Between jobs, the dispenser's corded hand control hangs on the side of the machine. Design the holder. The operator drops the control in from above with one hand, and its keys must stay usable while it hangs.

Datum: the machine's side wall is x = 0 with x outward, and the line of two M3 threads at y = ±12 is z = 0.

The control's grip is 76 wide and 28 thick. Above it the body widens to 98, and hangs by these two shoulders. It leans 5°, top toward the wall. At z = 15 the grip fills x = 6 to 34, and at z = -15 about x = 9 to 37. The shoulders' underside lies at z = 15 where x = 19, and rises outward at 6°. The keypad is 62 wide, in the middle of the outer face.

The control weighs under 0.5 kg. One per machine, 300 a year.

A shallow C of sheet metal holds the grip on all sides and leaves the top open. I cut it from 2 mm DC01 steel, fold it four times and powder-coat it.

It is 84 wide outside, so the 76 mm grip has 2 of play on each side and drops in without aiming. It stands 39.5 from the wall, which puts the inner face of the lips at 37.5, just clear of the leaning grip at its lowest point. Each lip is 11 wide. That leaves an opening of 62, the width of the keypad, and still overlaps the grip by 7 a side.

The shoulders rest on the upper edges of the two arms. These edges are cut at 6° where the shoulders bear, so the control sits on a face and not on a corner. The same slope runs across the whole top, so the cradle is 28.6 high at the wall and 32.8 at the front of the lips. Two 3.4 holes take the M3 screws, whose low heads fit behind the grip.

The part in FreeCAD (millimetres):

```python
"""Pendant cradle."""

import FreeCAD as App
import Part
from FreeCAD import Vector

CLEARANCE = {3: 3.4, 4: 4.5, 5: 5.5, 6: 6.6, 8: 9}
BRACKET_T = 2
WIDTH = 510
HALF = WIDTH / 2
BRIDGE_Y = 149
BRIDGE_DEPTH = 88
BRIDGE_MID_Y = BRIDGE_Y + BRIDGE_DEPTH / 2
PENDANT_LEDGE_Y = 94
PENDANT_LEAN, PENDANT_AT = 5, (-282.3, BRIDGE_MID_Y, 283.5)
MOULD_DRAFT = 1
CRADLE_DEPTH, CRADLE_W, CRADLE_ZS, CRADLE_LIP, CRADLE_SCREW_PITCH = 39.5, 84, (346.5, 377.5), 11, 24
RIGHT = Vector(1, 0, 0)
BACK = Vector(0, 1, 0)
SIDES = (-1, 1)

PENDANT = App.Placement(Vector(*PENDANT_AT), App.Rotation(BACK, PENDANT_LEAN))


def rounded_box(xs, ys, zs, r):
    """A box between two levels on each axis, with its upright edges rounded."""
    box = Part.makeBox(xs[1] - xs[0], ys[1] - ys[0], zs[1] - zs[0], Vector(xs[0], ys[0], zs[0]))
    upright = [e for e in box.Edges if e.BoundBox.XLength < 0.01 and e.BoundBox.YLength < 0.01]
    return box.makeFillet(r, upright)


CRADLE_Z = sum(CRADLE_ZS) / 2
CRADLE_HOME = App.Placement(Vector(-HALF, BRIDGE_MID_Y, CRADLE_Z), App.Rotation())


def make_pendant_cradle():
    """The pendant's grip drops in behind the lips, and its shoulders rest on the arms. The wall is x = 0, but here x points into it: the cradle lies at negative x."""
    half, h = CRADLE_W / 2, CRADLE_ZS[1] - CRADLE_ZS[0]
    t, zs = BRACKET_T, (-h / 2, h)
    cradle = rounded_box((-CRADLE_DEPTH, 0), (-half, half), zs, 2 * t)
    inside = rounded_box((t - CRADLE_DEPTH, -t), (t - half, half - t), zs, t)
    cradle = cradle.cut(inside)

    # the opening between the lips
    gap = 2 * (half - CRADLE_LIP)
    cradle = cradle.cut(Part.makeBox(t + 2, gap, zs[1] - zs[0] + 2, Vector(-CRADLE_DEPTH - 1, -gap / 2, zs[0] - 1)))

    # the arms slope with the pendant's lean and draft
    ledge = App.Placement(Vector(0, 0, PENDANT_LEDGE_Y), App.Rotation(BACK, MOULD_DRAFT))
    above = Part.makeBox(200, 200, 100, Vector(-100, -100, 0))
    above.Placement = CRADLE_HOME.inverse() * PENDANT * ledge
    cradle = cradle.cut(above)

    for side in SIDES:
        start = Vector(-t - 1, side * CRADLE_SCREW_PITCH / 2, 0)
        cradle = cradle.cut(Part.makeCylinder(CLEARANCE[3] / 2, t + 2, start, RIGHT))
    return cradle.removeSplitter()


result = make_pendant_cradle()
Part.show(result)
```
